Flight packs of one nominal size differ by a few millimetres, and ours must not rattle in the quadcopter. Design one soft piece that serves at seven places: two on each long side of the tray, one at its tail, two on the ceiling above.

Depending on the pack, the gap to fill is 0.6 to 3.6 mm. The tray's walls are 12 mm high. The tail wall has an opening 17.6 mm wide in its middle, which the piece there must bridge. Packs weigh 180 g, are pushed in by hand many times, and get warm. We build 50 quadcopters a year, which makes 350 pieces.

A gap that varies by 3 mm calls for something that squashes, so this is a pad of soft foam. At 4 mm thick it is still lightly pressed by the smallest pack. The largest squeezes it to 0.6 mm in places, which is hard on the foam and worth a trial.

Its width of 10 mm fits on the 12 mm walls. Its length of 30 mm spans the tail wall's opening and leaves 6.2 mm to stick to at each side. That length suits the other six places too, so one shape does for all.

The corners are rounded to 2 mm, so that a pack sliding past is less likely to lift them. The pads are laser-cut from self-adhesive sheet, which needs no die and no separate glue. The sheet must be open-cell polyurethane, not PVC or neoprene, which give off hydrogen chloride under the laser.

The model, in CadQuery:

```python
"""Battery pad. Stuck round the cradle and to the bay's ceiling, these hold packs of 104 x 32 x 23 to 107 x 36 x 26"""

import cadquery as cq

FOAM = (30, 10, 4)
FOAM_R = 2

pad = (
    cq.Workplane("XY")
    .box(*FOAM, centered=(True, True, False))
    .edges("|Z")
    .fillet(FOAM_R)
)

result = pad
```
